Design the front half of a toy robot's head; 200,000 a year, indoor use. Datum: the head's centre, x across, z up, depths forward from the seam plane. The head is a barrel 98 mm wide, 72 across its middle, 52 at x ±38.

- Back half: a 1.2 mm lip enters your rim. Four 2.3 by 8 mm tapping screws come from behind at x ±29, z −18 and 16; their heads' seats are 8.5 deep, and its wells take 4.8 mm noses from 10 deep.
- Eye lenses: 16.94 mm, x ±20.5, z −5, feet 28 deep, gate mark inward and 26° above level. Behind each, a 5 mm lamp, collar stopping 22.5 deep.
- Ear lenses: 38 mm; flanges 42 by 1.3 mm, from x ±45.7 outward.
- Crown plate: 27 mm wide, from z 26 over the top; wings 1.7 under the barrel's skin, any raised styling not counted.
- Neck post: 12 mm, with an 18 by 15 mm key, z −33 to −30.5.

A child presses down with 67 N and twists with 0.45 N m.

The shell has to locate nine neighbours and pass a child's push and twist to the neck. At this volume it is moulded in ABS, drawn straight forward, so every seat and boss points that way.

The wall is 1.6 mm, but 2.8 mm under the brow, which has no hollow behind it and cools about three times as long. Each eye sits in a cup with a 17 mm bore, 0.06 mm over the lens for glue, and a small window at its foot clears the gate mark. A boss behind it holds the lamp in 5.06 mm.

The key lies in a pocket with 0.1 mm of play each side. The twist presses its corners with about 0.45 N m / 15 mm = 30 N, and the push lands on the pocket's roof, which its draft leaves 1.2 mm thick at the seam and 1.4 mm over the key's front edge; both are shared with the back half. Rings inside the ears trap the lens flanges.

Four 4.8 mm bosses enter the back's wells, which locates the halves, and take 6.5 mm of each screw. Roots are rounded, 0.8 mm at the cups and 0.4 mm at the bosses. The raised brow and the small mouth opening are styling.

The model, in CadQuery:

```python
"""Head front."""

import math
from itertools import accumulate
import cadquery as cq

WALL = 1.6
DRAFT = 0.7
LEAD_IN = 0.3
PILOT = 1.85
BOSS = 4.8
SPIGOT = 1
LIP = 1.2
GLUE = 0.06
SEAT_DEEP = 2.8
CORNER, ROOT = WALL / 2, WALL / 4  # inside radii: between walls and round tubes; at the roots of ribs and bosses
SHUT = 4  # draft wherever one half of a mould shuts on the other
HEAD_R, HEAD_CREASE, EAR_RING, HEAD_HALF = 36, (38, 26), (40.5, 25.5), 49
BROW, BROW_RISE = [(0, 10), (12, 10.5), (18.5, 12.5), (23, 19), (26.5, 28), (27.5, 40), (0, 46)], 1.2
CROWN = [(0, 26), (6, 26.4), (10.8, 28.3), (13.6, 32), (12.4, 39), (0, 44)]
CROWN_LIP, BLEND = (1.8, 0.4), 0.9  # width and height of the bead round the crown plate; radius of the brow's edge
EYE_X, EYE_Z, EYE_D, EYE_SEAT, EYE_SOCKET = 20.5, -5, 17, 28, 22.5
EYE_RELIEF = (3, 1.8)  # width and height of the window at the foot of each seat, which clears the lens's gate
MOUTH = [(0, -21.5), (3.8, -18), (-3.8, -18)]
EAR_D = 38
EAR_FLANGE = 45.7
HEAD_SCREWS, HEAD_JOIN = [(x, z) for x in (-29, 29) for z in (-18, 16)], 11  # the bosses meet this far ahead of the seam
NECK_D, NECK_KEY = 12, (9, 7.5, -33, -30.5)  # the post, and its head: half width, half depth, bottom, top
LAMP_D = 5
FACE_ON, SIDE_ON = cq.Plane.named("XZ"), cq.Plane.named("YZ")  # sketches in x, z that rise to the front; in y, z that rise to the left side
FRONT = 1
BACK = -1


def slope(degrees):
    return math.tan(math.radians(degrees))


def both(spots):
    """The spots and their mirror images."""
    return [(way * u, v) for u, v in spots for way in (1, -1)]


def whole(half):
    """A symmetric outline from its right half, which runs upward."""
    return [*half, *((-u, v) for u, v in half[::-1] if u)]


def spread(outline, by):
    """A counter-clockwise outline, moved outward."""
    moved = []
    for before, here, after in zip(outline[-1:] + outline[:-1], outline, outline[1:] + outline[:1]):
        a = (cq.Vector(*here) - cq.Vector(*before)).normalized()
        b = (cq.Vector(*after) - cq.Vector(*here)).normalized()
        reach = by / max(1 + a.dot(b), 0.5)
        moved.append((here[0] + reach * (a.y + b.y), here[1] - reach * (a.x + b.x)))
    return moved


def prism(plane, outline, start, end, draft=DRAFT, smooth=False):
    """The outline, true at start, drawn along the plane's normal to end and narrowing by the draft."""
    wires = []
    for level, points in ((start, outline), (end, spread(outline, -abs(end - start) * slope(draft)))):
        points = [plane.toWorldCoords((u, v, level)) for u, v in points]
        if smooth:
            steps = [0, *accumulate(math.dist(a, b) for a, b in zip(outline, outline[1:] + outline[:1]))]
            wires.append(cq.Wire.assembleEdges([cq.Edge.makeSpline(points, periodic=True, parameters=steps)]))
        else:
            wires.append(cq.Wire.makePolygon(points, close=True))
    return cq.Workplane(obj=cq.Solid.makeLoft(wires, True))


def block(plane, u0, u1, v0, v1, start, end, draft=DRAFT):
    return prism(plane, [(u0, v0), (u1, v0), (u1, v1), (u0, v1)], start, end, draft)


def pins(plane, spots, start, end, d, draft=DRAFT):
    """Round pins along the plane's normal, d across at their end and thicker toward their start."""
    long, way = abs(end - start), plane.zDir * math.copysign(1, end - start)
    if draft:
        pin = cq.Solid.makeCone(d / 2 + long * slope(draft), d / 2, long)
    else:
        pin = cq.Solid.makeCylinder(d / 2, long)
    bases = [cq.Plane(plane.toWorldCoords((u, v, start)), plane.xDir + plane.yDir * 0.3, way) for u, v in spots]
    return cq.Workplane(obj=cq.Compound.makeCompound([pin.moved(cq.Location(base)) for base in bases]))


def seats(plane, spots, mouth, floor, d):
    """Round seats that locate at their floor and open with draft toward their mouth."""
    top = floor + math.copysign(SEAT_DEEP, mouth - floor)
    return pins(plane, spots, top, floor, d, 0).union(pins(plane, spots, mouth, top, d, 1.5))


def rooted(room, standing, radius=ROOT):
    """The room inside a half shell, less the ribs or bosses that stand in it, with their roots rounded."""
    skins = [cq.Compound.makeCompound(body.faces().vals()) for body in (room, standing)]

    def is_root(edge):
        middle = edge.positionAt(0.5)
        spot = cq.Vertex.makeVertex(*middle.toTuple())
        return abs(middle.y) > 0.1 and all(skin.distance(spot) < 0.005 for skin in skins)

    return room.cut(standing).edges().filter(is_root).fillet(radius)


def bosses(plane, spots, join):
    return pins(plane, spots, 40, join - SPIGOT, BOSS)


def pilots(plane, spots, start, deep):
    return pins(plane, spots, start - 0.5, start + deep, PILOT - 2 * deep * slope(0.6), 0.6)


def barrel(inset=0):
    """The head without its ear rings."""
    x, r = HEAD_CREASE
    return (
        cq.Workplane("XY")
        .moveTo(-x, r - 1.1 * inset)
        .threePointArc((0, HEAD_R - inset), (x, r - 1.1 * inset))
        .lineTo(x, 0)
        .lineTo(-x, 0)
        .close()
        .revolve(360, (0, 0, 0), (1, 0, 0))
        .rotate((0, 0, 0), (1, 0, 0), -60)
    )


def head_form(side, inset=0):
    (x, r), (ring_x, ring_r), end = HEAD_CREASE, EAR_RING, HEAD_HALF - inset
    crease = (x, r - 1.1 * inset)
    ring = [(ring_x, ring_r), (ring_x + 1, ring_r + 0.4)] if not inset else []
    right = [*ring, (end - 0.5, ring_r - 0.2 - inset), (end + 1.5, 0)]
    profile = (
        cq.Workplane("XY")
        .moveTo(-x, crease[1])
        .threePointArc((0, HEAD_R - inset), crease)
        .polyline([*right, *((-u, v) for u, v in right[::-1])], includeCurrent=True)
        .close()
        .val()
    )
    profile = profile.fillet2D(3.5 - inset, [v for v in profile.Vertices() if abs(abs(v.X) - end + 0.5) < 0.01])
    return (
        cq.Workplane("XY")
        .add(profile)
        .toPending()
        .revolve(180, (0, 0, 0), (1, 0, 0))
        .rotate((0, 0, 0), (1, 0, 0), 90 * side)
    )


def rebate():
    """The step in a front shell's rim."""
    rim = cq.Workplane("XY").box(200, 200, 200).translate((0, 100 - LIP - 0.15, 0))
    return head_form(FRONT, WALL / 2 - 0.05).intersect(rim).cut(head_form(FRONT, WALL + 0.15))


EYES = both([(EYE_X, EYE_Z)])
EYE_PLANES = [cq.Plane((x, -EYE_SEAT, z), (-x, 0, -2 * z), (0, -1, 0)) for x, z in EYES]  # each lens's high side lies toward the brow


def head_room():
    """The room in the back shell, with rings behind the ear lenses and the pocket that keys the neck post; the front's is its mirror image."""
    inner = EAR_D / 2 - 0.5
    ring = (
        cq.Workplane("XY")
        .polyline([(EAR_FLANGE - 1.4, -inner), (EAR_FLANGE - 1.8, -26), (EAR_FLANGE + 0.1, -26), (EAR_FLANGE - 0.3, -inner)])
        .close()
        .revolve(360, (0, 0, 0), (1, 0, 0))
    )
    half, _, bottom, top = NECK_KEY
    pocket = block(FACE_ON, -half - 1.6, half + 1.6, -38, top + 1.6, -22, 1).cut(
        block(FACE_ON, -half - 0.1, half + 0.1, bottom - 0.1, top + 0.1, 0.01, -23)
    )
    return rooted(head_form(BACK, WALL), ring.union(ring.mirror("YZ")).union(pocket))


def crown_bead():
    wide, high = CROWN_LIP
    return barrel(-BROW_RISE - high).intersect(prism(FACE_ON, spread(whole(CROWN), wide), 0, 40, 2, smooth=True))


def brow(outline):
    """The raised shield over the crown, with its blended edge and the bead round the crown plate."""
    return (
        barrel(-BROW_RISE)
        .intersect(prism(FACE_ON, whole(outline), 0, 40, 2, smooth=True))
        .edges()
        .filter(lambda edge: abs(edge.Center().y) > 1)
        .fillet(BLEND)
        .union(crown_bead())
    )


room = rooted(head_room().mirror("XZ"), pins(FACE_ON, EYES, 40, EYE_SEAT - WALL, EYE_D + 2.6, 1), CORNER)  # the eyes' cups
room = rooted(room, pins(FACE_ON, EYES, 30, EYE_SOCKET, 7.4).union(bosses(FACE_ON, HEAD_SCREWS, HEAD_JOIN)))

shell = head_form(FRONT).union(brow(BROW)).cut(room).cut(rebate())

# Ears, crown and neck: each lies half in either shell.
for way in (1, -1):
    shell = shell.cut(pins(SIDE_ON, [(0, 0)], way * 47, way * 58, EAR_D + 0.2, 0))
shell = shell.cut(prism(FACE_ON, whole(CROWN), 0, 40, 1, smooth=True))
shell = shell.cut(pins(cq.Plane.named("XY"), [(0, 0)], -42, -28, NECK_D + 0.1, 0))

shell = (
    shell.cut(seats(FACE_ON, EYES, 40, EYE_SEAT, EYE_D))
    .edges(cq.selectors.BoxSelector((-40, -EYE_SEAT - 0.1, -20), (40, -EYE_SEAT + 0.1, 10), boundingbox=True))
    .fillet(LEAD_IN)
)
wide, high = EYE_RELIEF
for plane in EYE_PLANES:
    shell = shell.cut(block(plane, EYE_D / 2 - 0.6, EYE_D / 2 + 2, -wide / 2, wide / 2, -WALL - 0.2, high, SHUT))
shell = shell.cut(seats(FACE_ON, EYES, 30, EYE_SOCKET, LAMP_D + GLUE))

mouth = cq.Sketch().polygon([*MOUTH, MOUTH[0]]).vertices().fillet(0.4)
shell = shell.cut(cq.Workplane("XZ", origin=(0, -26, 0)).placeSketch(mouth).extrude(33 - 26))
shell = shell.cut(head_form(FRONT, WALL).intersect(pilots(FACE_ON, HEAD_SCREWS, HEAD_JOIN - SPIGOT, 16)))

result = shell
```
